It lets a fork-shaped light barrier count the turning of a robot car's wheel. Distances along the shaft are from its shoulder.

- Shaft: 5.4 mm across at the shoulder, its round sides tapering to 5.23 at the tip; 3.7 over two parallel flats, 8.2 long from shoulder to tip; up to 200 rpm.
- The shoulder is 6.5 across and stands 0.3 out from the gear case.
- The light barrier stands in a deck opening whose middle plane is 6.5 from the shoulder. The opening is a cross: one arm is 7 wide along the shaft and 20 long across it, the other 14.5 long along the shaft and 7 wide, for the fork.
- Deck top 11.5 below the shaft's axis; underside 14.5 below.
- Screw ends stand 20 mm from the axis.
- The wheel is 66 mm across; one count must be 12 mm of travel or less.
- Pushed on by hand, it must stay put and run true to the opening.
- 80,000 a year.

A 66 mm wheel rolls 207 mm a turn, so at least 18 slots are needed. I take 20, which gives 10.4 mm a count and a round 18 degrees.

The slots are 1.2 wide, between radii of 6.8 and 10.2. At mid-slot the bars between them are about 1.5 wide, so light and dark are nearly equal. The disc is 24 across and dips 0.5 into the opening. Black ABS blocks the light, and moulding forms all 20 slots at once.

A hub 5.25 long stops on the shaft's shoulder. With a 2.5 thick disc, that puts the middle at 6.5, so the builder just pushes it home and measures nothing. The disc then has 2.25 clear on each side where the opening is 7 wide.

The socket is 0.05 larger than the shaft and slides on easily. Two crush ribs on its flats, within the disc's thickness, give up 0.1 each and hold it.

The part in FreeCAD (millimetres):

```python
"""Encoder disc. Z runs along the shaft towards its tip; z = 0 is the disc's face on the hub's side, and the shaft's shoulder lies at z = -5.25."""

from math import radians, tan
import FreeCAD as App
import Part
from FreeCAD import Vector

DRAFT, PIN_DRAFT = 1, 0.6  # degrees, on the hub and on the round sides of shaft and socket
SLIP = 0.05  # shafts and pins in their sockets and bushes
CRUSH_RIB_D, CRUSH = 0.8, 0.1  # ribs that keep wheel and disc on the shaft with a hand's force, and how far the shaft flattens each; the flats carry the torque
END_PLAY = 0.15  # of the shaft in its gear case, each way
LEAD_IN = 0.3  # on bores and shaft ends
WAIST_W = 100
NOTCH_DEPTH = 2
CROSS_AT = (57.5, 22)
CASE_T = 18.8
RING_H = 0.4
CASE_FACE = CASE_T / 2
SHAFT_D, SHAFT_AF, SHAFT_L = 5.4, 3.7, 36.6
SHOULDER_OUT = CASE_FACE + RING_H + 2 * END_PLAY  # the journal ends clear of the case, and stops the encoder disc
DISC_D, DISC_T, DISC_SLOTS, DISC_SLOT_W, DISC_SLOT_R = 24, 2.5, 20, 1.2, (6.8, 10.2)
DISC_HUB_D = 7.6  # pushed home to the shaft's shoulder, the hub sets the disc in the middle of the deck's cross
CASE_OUT_Y = WAIST_W / 2 - NOTCH_DEPTH
CASE_Y = CASE_OUT_Y - CASE_FACE
DISC_Z = CASE_Y - CROSS_AT[1] - DISC_T / 2  # from the middle of the whole shaft's length, which lies 10.1 inside the shoulder


def lean(height, angle=DRAFT):
    """How far a drafted wall moves over this height."""
    return height * tan(radians(angle))


def two_flat_end(play):
    """The TT gearmotor's shaft end, or a socket for it, from the shoulder to the tip. The flats are parallel; the round sides have draft."""
    radius, length = (SHAFT_D + play) / 2, SHAFT_L / 2 - SHOULDER_OUT
    end = Part.makeCone(radius, radius - lean(length, PIN_DRAFT), length, Vector(0, 0, SHOULDER_OUT))
    end = end.rotated(Vector(0, 0, 0), Vector(0, 0, 1), 90)  # the flats cut the cone's seam away
    width = SHAFT_AF + play
    return end.common(Part.makeBox(SHAFT_L, width, 2 * SHAFT_L, Vector(-SHAFT_L / 2, -width / 2, -SHAFT_L)))


def crush_ribs(start, end, across=SHAFT_AF):
    """A round rib on each flat of a socket, with a lead-in at its start."""
    radius, lead = CRUSH_RIB_D / 2, 2 * CRUSH
    y = across / 2 - CRUSH + radius
    ribs = []
    for side in (1, -1):
        tip = Part.makeCone(radius - lead, radius, lead, Vector(0, side * y, start))
        rib = Part.makeCylinder(radius, end - start - lead, Vector(0, side * y, start + lead))
        ribs.append(tip.fuse(rib))
    return ribs


hub = DISC_Z - SHOULDER_OUT
slot = Part.makeBox(DISC_SLOT_R[1] - DISC_SLOT_R[0], DISC_SLOT_W, DISC_T, Vector(DISC_SLOT_R[0], -DISC_SLOT_W / 2, 0))
slots = [slot.rotated(Vector(0, 0, 0), Vector(0, 0, 1), i * 360 / DISC_SLOTS) for i in range(DISC_SLOTS)]
disc = Part.makeCylinder(DISC_D / 2, DISC_T).cut(slots)
disc = disc.fuse(Part.makeCone(DISC_HUB_D / 2, DISC_HUB_D / 2 + lean(hub), hub, Vector(0, 0, -hub))).removeSplitter()
disc = disc.cut(two_flat_end(SLIP).translated(Vector(0, 0, -DISC_Z)))

# the socket's mouth, without the hub's outer edge
mouth = [e for e in disc.Edges if e.BoundBox.ZMax < -hub + 0.01 and e.BoundBox.XLength < DISC_HUB_D - 1]
disc = disc.makeChamfer(LEAD_IN, mouth)
disc = disc.multiFuse(crush_ribs(0, DISC_T)).removeSplitter()

result = disc
Part.show(result)
```
